A bought slewing ring must be bolted down on a welded drum, 770 mm outside with a 19 mm wall, and this piece joins the two. The ring's fixed race is 944 mm across, with 36 M20 threads on an 880 mm circle and a seal just outside it. Its internal gear and a pinion run above; the pinion comes no nearer to the axis than about 265 mm.

Below, people put their hands into the drum. A rotary union with a 140 mm foot is lowered through the middle from above, and two stop lugs for it hang from this piece's underside, reaching in to 56 mm from the axis. The overturning moment is 141 kN m. Quantity: 30 a year, for outdoor use.

The ring needs a flat, stiff seat, and the gear needs a floor. One disc does both. I cut it from 38.1 mm S355 and face 3 mm off after it is welded to the drum, because the weld pulls it out of flat; 35.1 mm remains.

The outside is 940 mm, so it stays within the 944 mm race and clear of the seal, with 19 mm of steel outside the bolt holes. The 36 holes are 22 mm for M20. The worst bolt sees 4 × 141/(36 × 0.88) = 18 kN from the moment.

An ordinary flange would be bored out to nearly the drum's inside, leaving the mesh open to a hand from below. I keep the bore at 160 mm. The union's foot passes with 10 mm all round, the pinion stays over solid plate, and the stop lugs have 121 mm of underside to be welded to.

A bore of 260 mm would also keep the pinion over solid plate, but not hands out of the gear: a hand fits through the 60 mm gap that it leaves round the foot, and the pinion's teeth run only about 135 mm beyond its edge, where ISO 13857 asks for 850 mm behind so wide a gap. Behind the 10 mm gap 80 mm is enough, and the teeth lie about 185 mm from the edge.

The model, in build123d:

```python
"""Ring flange."""

from build123d import *

T38 = 38.1
SKIM = 3  # taken off a seat after welding and stress relief
CLEAR = {3: 3.4, 4: 4.5, 8: 9, 10: 11, 12: 13.5, 16: 17.5, 20: 22}  # ISO 273 clearance holes
TOP_FLANGE_D = 940
BOLT_PCD = 880
RING_BOLTS = 36
GUARD_BORE = 160  # the plate outside it is the gear's floor; the union's foot passes, but no hand beside it
RING_FLANGE_T = T38 - SKIM
diameter = TOP_FLANGE_D
bore = GUARD_BORE
thickness = RING_FLANGE_T
pcd = BOLT_PCD
count = RING_BOLTS
hole = CLEAR[20]

with BuildPart() as part:
    with BuildSketch():
        Circle(diameter / 2)
        Circle(bore / 2, mode=Mode.SUBTRACT)
        with PolarLocations(pcd / 2, count, 180 / count):
            Circle(hole / 2, mode=Mode.SUBTRACT)
    extrude(amount=thickness)

result = part.part
```
